- Job: hold a rear motor of a 5-inch quadcopter, on either side of the frame.
- Positions in mm from the frame's centre, x outward, y to the tail: rotor axis (100, 90.5); clamp screws, M3, (20.7, 19.4) and (15, 30.3).
- Plates clamp it from above and below.
- It must come out with these left standing: controller screws at (10, 10) and (15.25, 15.25), and a video unit's M3 screw at (15.25, 37.25).
- A 24 x 7 mm key, centred on the origin, takes crash loads from its inner end; neighbouring arms meet it at x = 0 and y = 0.
- Motor pattern: four M3 on 16 to 19 mm circles, 8 mm shaft relief.
- 16 N of thrust; 1 mm of tip bend allowed. The plates' edge is about 100 mm from the rotor.
- The shop routs sheet and moulds plastics; carbon isn't stocked. 1,000 a year.

The way out decides the root. Pulled along its own 42-degree heading, the root would strike the video unit's screw, so the root's slot runs 10 degrees behind the crosswise line, and the arm leaves in that direction, just ahead of the video unit's screw.

I rout it from 5.5 mm woven carbon-fibre epoxy sheet, with one set of fibres along the arm. The shank is about 10 mm wide at the motor and 12 mm at the root, where stress is 16 × 93 / 62.5 = 24 MPa. With 100 mm free, the tip of a phenolic arm would bend 16 × 100³ / (3 × 8,300 × 152) = 4.2 mm. That misses the limit four times over; only a stiffer sheet cures it without a much heavier arm. So the carbon-fibre sheet is bought in, though it isn't stocked, and ordered with at least 8.3 × 4.2 = 35 GPa along the arm. With a sheet of 50 GPa, the tip bends 4.2 × 8.3 / 50 = 0.7 mm, which meets the limit. Carbon dust is harmful to breathe and conducts, so the router needs dust extraction.

The motor seat has four radial slots and an 8 mm through relief. Nothing differs between top and bottom, so turning it over makes the other hand.

The part in build123d (millimetres):

```python
"""Rear arm, as for the right side. The origin is on the rotor axis, at the arm's underside; x runs outward along the arm.
The corners of the root and the clamp screws are given from the frame's centre, and on_arm() converts them."""

from math import cos, radians, sin
from build123d import *

ARM_T = 5.5  # woven carbon-fibre epoxy sheet, at least 35 GPa along the arm
M3_CLEAR = 3.2
MOTOR_CIRCLES = (16, 19)  # motor base, four M3 screws
MOTOR_X = 100
REAR_ARM = (MOTOR_X, 90.5, 42)
SHAFT_RELIEF_D, TIP_HOLE_D, TIP_HOLE_X = 8, 5.6, 12.2
MOTOR_PAD = [(23.4, 0, 5.6), (7.4, 10.6, 6), (0.8, 9.2, 12), (-8, 12, 6), (-19.5, 4.7, 28)]  # tip to neck, one side
REAR_FLARE = (-93, 6.2, 50)
ROOT_GAP = 0.05  # each root stands this far off the centre lines and the key
KEY_L, KEY_W, KEY_R = 24, 7, 2
KEY_X, KEY_Y = KEY_L / 2 + ROOT_GAP, KEY_W / 2 + ROOT_GAP
ARM_CHAMFER = 0.3  # on both faces: leads a root in between the plates, and spares the motor's leads
REAR_FORK = [(ROOT_GAP, 14.5, 1.5), (20.8, 18.1, 1.9), (10.9, 8.2, 1.9), (3, 6.8, 1), (3, KEY_Y, 1)]
REAR_ROOT = [(19.2, 28.6, 1.5), (19.2, 34.4, 2.2), (11.8, 33.2, 3.5), (6, 21.5, 10), (ROOT_GAP, 19, 1.5), *REAR_FORK, (KEY_X, KEY_Y, KEY_R), (KEY_X, ROOT_GAP, 0.5),
             (21.8, ROOT_GAP, 0.5), (21.8, 9, 12)]
REAR_EAR_NUT = (20.7, 19.4)
WAIST_POST = (15, 30.3)


def outline(corners):
    """A face through (x, y, radius) corners."""
    with BuildSketch() as face:
        with BuildLine():
            FilletPolyline(*[c[:2] for c in corners], radius=[c[2] for c in corners], close=True)
        make_face()
    return face.sketch


def turned(x, y, angle):
    c, s = cos(radians(angle)), sin(radians(angle))
    return x * c - y * s, x * s + y * c


def on_arm(arm, x, y):
    """A place of the frame's plan, in the coordinates of a right arm."""
    return turned(x - arm[0], y - arm[1], -arm[2])


def arm_end(flare):
    """Shank and motor pad, from one flare round the tip to the other."""
    side = MOTOR_PAD + [flare]
    return [(x, -y, r) for x, y, r in side[:0:-1]] + side


def motor_slots(width, count=4):
    inner, outer = MOTOR_CIRCLES
    with BuildSketch() as slots:
        with PolarLocations((inner + outer) / 4, count, start_angle=45):
            SlotCenterToCenter((outer - inner) / 2, width)
    return slots.sketch


arm = REAR_ARM
flare = REAR_FLARE
root = REAR_ROOT
screws = [REAR_EAR_NUT, WAIST_POST]

with BuildPart() as part:
    extrude(outline(arm_end(flare) + [(*on_arm(arm, x, y), r) for x, y, r in root]), amount=ARM_T, dir=(0, 0, 1))
    chamfer(part.edges().filter_by(Plane.XY), ARM_CHAMFER)
    extrude(motor_slots(M3_CLEAR), amount=ARM_T, mode=Mode.SUBTRACT)
    Hole(SHAFT_RELIEF_D / 2)
    with Locations((TIP_HOLE_X, 0)):
        Hole(TIP_HOLE_D / 2)
    with Locations(*[on_arm(arm, *place) for place in screws]):
        Hole(M3_CLEAR / 2)

result = part.part
```
